- Housing of a self-closing coolant socket that a server's plug enters blind.
- Datum: z = 0 at the shoulder on the header's port, +z toward the server; mouth at z = 46.
- Port: 3/4-16 UNF to ISO 11926, 12 mm deep, with a 16.36 x 2.2 O-ring.
- Plug: nose 11.07 mm, up to 3 mm off centre; collar up to 15.5 mm, 19 mm behind the tip. The tip can reach z = 15.
- Inside: a sleeve, 11.07 mm, front face at z = 27 when shut, with a 12.9 mm collar that must stop at z = 11. A stem screws in from behind, M14 x 1, and its rim bears at z = -22.5.
- The nose must be sealed before it touches the sleeve; 11 x 1.5 O-rings are available.
- 10 bar; 150 N rearward.
- Next socket 48 mm away; replaceable with a spanner.
- 40,000 a year.

At 40,000 a year this is a bar-turning job: stainless 304 hexagon, 28.6 mm across flats, with the hexagon kept over the first 9 mm for the spanner. Its corners are turned to 31 mm, which leaves 17 mm to the next socket.

The mouth flares to 24 mm, so it catches a nose 6.4 mm off centre. It runs on at 15.6 mm down to z = 34, where the plug's collar ends up at full travel. Then the bore closes to 11.14 mm to guide nose and sleeve.

Two 13.6 mm grooves hold the O-rings at about 16% squeeze. The front one is centred at z = 29.2, 2.2 mm ahead of the sleeve, so the nose seals first. The rear one seals the sleeve. Behind z = 11 the bore steps to 13 mm, and that shoulder stops the sleeve's collar.

CAD program (CadQuery, mm):

```python
"""Socket body."""

import math

import cadquery as cq

PORT = dict(thread=19.05, cone=2.5, neck=16.7, stud=11)


def stud(p):
    """From the shoulder at z = 0 to the tip: seal neck, thread, chamfer."""
    step, neck = (p["thread"] - p["neck"]) / 2, p["cone"] + 0.5
    return [(p["neck"], 0), (p["neck"], -neck), (p["thread"], -neck - step), (p["thread"], step - p["stud"]), (p["neck"], -p["stud"])]


SOCKET_D, SOCKET_L, SOCKET_HEX, SOCKET_CORNERS, SOCKET_HEX_L = 27.5, 46, 28.575, 31, 9
FUNNEL_D = 24
MOUTH_D = 15.6
NOSE_BORE = 11.14
STROKE = 10.4
TRAVEL = 12
VALVE_Z = SOCKET_L - 29.4 + STROKE  # flat face of sleeve and stem
MOUTH_Z = VALVE_Z - TRAVEL + 19  # the mouth clears the plug's collar, 19 behind its tip, over the sleeve's whole travel
SHOULDER_Z, CHAMBER_D, STEM_THREAD, STEM_BASE_Z, SOCKET_END = 11, 13, 14, -17.5, -22.5
GLAND_W = 2  # groove for a 1.5 cord
BORE_GLAND_D, BORE_GLANDS = 13.6, (VALVE_Z + 2.2, SHOULDER_Z + 2.5)  # plug seal and sleeve seal
SOCKET_OUTSIDE = [(SOCKET_D - 1.6, SOCKET_L), (SOCKET_D, SOCKET_L - 0.8), (SOCKET_D, SOCKET_HEX_L + 1), (SOCKET_CORNERS, SOCKET_HEX_L),
                  (SOCKET_CORNERS, 1), (SOCKET_D, 0), *stud(PORT), (PORT["neck"], SOCKET_END)]
SOCKET_MOUTH = [(FUNNEL_D, SOCKET_L), (MOUTH_D, SOCKET_L - 5), (MOUTH_D, MOUTH_Z), (NOSE_BORE, MOUTH_Z - 3), (NOSE_BORE, SHOULDER_Z)]
SOCKET_CHAMBER = [(NOSE_BORE, SHOULDER_Z + 0.5), (NOSE_BORE + 0.5, SHOULDER_Z), (CHAMBER_D, SHOULDER_Z), (CHAMBER_D, SOCKET_END)]
STEM_TAP_Z = STEM_BASE_Z + 1.5


def turned(profile):
    """Revolves a list of (diameter, z) about the z axis."""
    points = [(0, profile[0][1]), *[(d / 2, z) for d, z in profile], (0, profile[-1][1])]
    return cq.Workplane("XZ").polyline(points).close().revolve(360, (0, 0, 0), (0, 1, 0))


def hexagon(across):
    """The hexagon bar that a turned piece is made from."""
    return cq.Workplane("XY").polygon(6, across / math.cos(math.pi / 6)).extrude(100, both=True)


def drilled(z, d, depth):
    """A hole on the z axis, from a height upwards."""
    return cq.Workplane("XY", origin=(0, 0, z)).circle(d / 2).extrude(depth)


body = (
    turned(SOCKET_OUTSIDE)
    .intersect(hexagon(SOCKET_HEX))
    .cut(turned(SOCKET_MOUTH))
    .cut(turned(SOCKET_CHAMBER))
)
for z in BORE_GLANDS:
    body = body.cut(drilled(z - GLAND_W / 2, BORE_GLAND_D, GLAND_W))
body = body.cut(drilled(SOCKET_END, STEM_THREAD, STEM_TAP_Z - SOCKET_END))

result = body
```
